Close the top of an upright oil tank and tie it to the frame of a benchtop press. The tank is a steel tube, 50 mm outside and 46 mm inside, and its joint with this part must be oil-tight.

Heights are from the tube's top, distances from its axis. An M8 tie rod comes up the axis; its 13 mm nut and 12 mm sealing ring pull the tank down onto the pump. A filler screw, M10x1 with a 14 mm head, must open into the tank beside it. The frame's flat face stands 37 mm from the axis and starts level with the tube's top. It has a tapped M8 hole 24 mm up and, at 47 mm, a 9 mm lifting hole that must stay free.

The pump is bolted on lower down first, so the M8 hole may be a millimetre out. Working the pump handle pushes and pulls here with up to 450 N. Damp air; 2,000 a year.

A lid and a bracket at right angles make one bent piece, so I laser-cut it from 4 mm S235, which bends and welds easily. The inside radius is 5 mm, more than the thickness. It is painted with the tank after welding.

The lid reaches 31 mm past the axis, which leaves 6 mm outside the tube for the weld. It narrows from 80 to 60 mm toward that end. An 8.5 mm hole takes the tie rod. The filler's thread is 16.5 mm to the side, where its head clears the tie nut and its hole stays inside the tube's wall.

The standing leg is 36 mm high and ends below the lifting hole. Its bolt hole is 11 mm for an M8 bolt, so the cap can sit 1.5 mm off in any direction without straining the tank.

The 450 N acts 22 mm above the middle of the lid's thickness. That bends the 80 mm wide leg with 9,900 Nmm / 213 mm³ = 46 MPa, far below the 235 MPa yield.

CAD program (CadQuery, mm):

```python
"""End cap."""

import cadquery as cq

M10_FINE = (10, 1)
CLEAR_M10 = 11
SHEET_T, BEND_R, CORNER_R = 4, 5, 4
STAND_OFF = 37
END_CAP_W, END_CAP_NOSE_W, END_CAP_NOSE, END_CAP_H, END_CAP_BOLT_Z, FILLER_Y = 80, 60, 31, 36, 24, 16.5


def angle_section(width, height, length):
    """Bent sheet along y: one leg lies toward +x, the other stands."""
    return (
        cq.Workplane("XZ")
        .polyline([(0, 0), (width, 0), (width, SHEET_T), (SHEET_T, SHEET_T), (SHEET_T, height), (0, height)])
        .close()
        .extrude(length / 2, both=True)
        .edges("|Y and <X and <Z")
        .fillet(BEND_R + SHEET_T)
        .edges(cq.selectors.NearestToPointSelector((SHEET_T, 0, SHEET_T)))
        .fillet(BEND_R)
    )


heel = BEND_R + 2 * SHEET_T - STAND_OFF
cap = (
    angle_section(STAND_OFF + END_CAP_NOSE, END_CAP_H, END_CAP_W)
    .translate((-STAND_OFF, 0, 0))
    .edges("|X and >Z")
    .fillet(CORNER_R)
)

# the lid narrows to its nose
nose_cut = (
    cq.Workplane("XY")
    .polyline([(heel, END_CAP_W / 2), (END_CAP_NOSE, END_CAP_NOSE_W / 2), (END_CAP_NOSE, END_CAP_W / 2)])
    .close()
    .extrude(SHEET_T, both=True)
)
cap = cap.cut(nose_cut).cut(nose_cut.mirror("XZ"))

cap = (
    cap.copyWorkplane(cq.Workplane("XY", origin=(0, 0, SHEET_T)))
    .hole(8.5)
    .pushPoints([(0, FILLER_Y)])  # tapped for the filler screw
    .hole(M10_FINE[0])
    .copyWorkplane(cq.Workplane("YZ", origin=(0, 0, END_CAP_BOLT_Z)))
    .hole(CLEAR_M10)
)

result = cap
```
